- Carries the hinge of a clamp jaw in front of an air cylinder.
- Datum: the cylinder's front face and the rod axis. Two M6 threads, 10 mm deep and 34 mm apart, lie in a row 17 mm from the axis. The cylinder's side is at 22.5 mm.
- Hinge axis: parallel to that row, 17.5 mm from the rod axis and 50 mm above the face. The pin is 5.96 mm in diameter.
- The jaw's fork is 23 mm wide inside, and its floor is 6 mm from the hinge axis. For service the jaw must swing right back over the hinge.
- Loads at the hinge: up to 302 N towards the cylinder, and up to 127 N sideways, away from the rod.
- The linkage needs 10 mm round the rod axis.
- A million closings a year in dry dust; 400 pieces a year.

The screws want a wide foot and the jaw's fork a narrow post, so the piece is a T, milled from C45 flat and zinc plated. The foot is 45 × 10 × 11 mm. The post is 20.7 mm wide and passes between two 10 mm screw heads.

Sideways load governs the post: 127 N × 39 mm / 345 mm³ = 14 MPa at the foot, so 10 mm of thickness is ample.

Steel ears rubbing on a steel post would wear, so each side has a spigot, 7.9 mm in diameter and 0.9 mm high, for a bonded hardened washer 1 mm thick. The washers stand 0.1 mm proud of the spigots, and 22.7 mm in all leaves 0.3 mm in the fork.

A square post end would reach 7.1 mm from the hinge and catch the fork's floor. A 3 mm radius outside and a ramp inside keep it within 5.9 mm, so the jaw swings over.

The model, in CadQuery:

```python
"""Bracket."""

import cadquery as cq

LEAD_IN = 0.3
BODY_W = 45
BOLT_PITCH = 34  # CQ2 size 32 mounting faces, 4 x M6 at each end
BOLT_AT = BOLT_PITCH / 2
PIN_HOLE = 6
BRACKET_T, FOOT_H, POST_W = 10, 11, 20.7
POST_R, POST_RAMP_L, POST_RAMP_H = 3, 4, 2.5
HINGE_X, HINGE_Z = BRACKET_T / 2 - BODY_W / 2, 50
THRUST_WASHER = (8, 10, 1)  # bore, outside, thickness
SPIGOT_D, SPIGOT_H = THRUST_WASHER[0] - 0.1, 0.9  # on each side of the post, the seat of a thrust washer
BOLT_CLEAR_D = 6.4


def pin_hole(across):
    """A reamed hole along Y through the hinge."""
    return (
        cq.Workplane("XZ", origin=(HINGE_X, 0, HINGE_Z))
        .circle(PIN_HOLE / 2)
        .extrude(across / 2, both=True)
    )


def post_end_outline():
    """The post's end as (x, z) from the hinge: the corner that is rounded, and a ramp that clears the jaw."""
    half = BRACKET_T / 2
    return [(-half, half), (half - POST_RAMP_L, half), (half, half - POST_RAMP_H)]


half, across = BRACKET_T / 2, POST_W + 2 * SPIGOT_H

post = (
    cq.Workplane("XZ", origin=(HINGE_X, 0, HINGE_Z))
    .polyline([(-half, -HINGE_Z), (half, -HINGE_Z), *reversed(post_end_outline())])
    .close()
    .extrude(POST_W / 2, both=True)
    .edges("|Y")
    .edges("<X")
    .edges(">Z")
    .fillet(POST_R)
)
spigots = (
    cq.Workplane("XZ", origin=(HINGE_X, 0, HINGE_Z))
    .circle(SPIGOT_D / 2)
    .extrude(across / 2, both=True)
)
post = (
    post.union(spigots)
    .cut(pin_hole(across))
    .faces("<Y or >Y")
    .edges()
    .chamfer(LEAD_IN)
)

foot = (
    cq.Workplane("XY", origin=(HINGE_X, 0, 0))
    .box(BRACKET_T, BODY_W, FOOT_H, centered=(True, True, False))
    .faces(">Z")
    .workplane(origin=(-BOLT_AT, 0, FOOT_H))
    .rarray(1, BOLT_PITCH, 1, 2)
    .hole(BOLT_CLEAR_D)
)

result = post.union(foot)
```
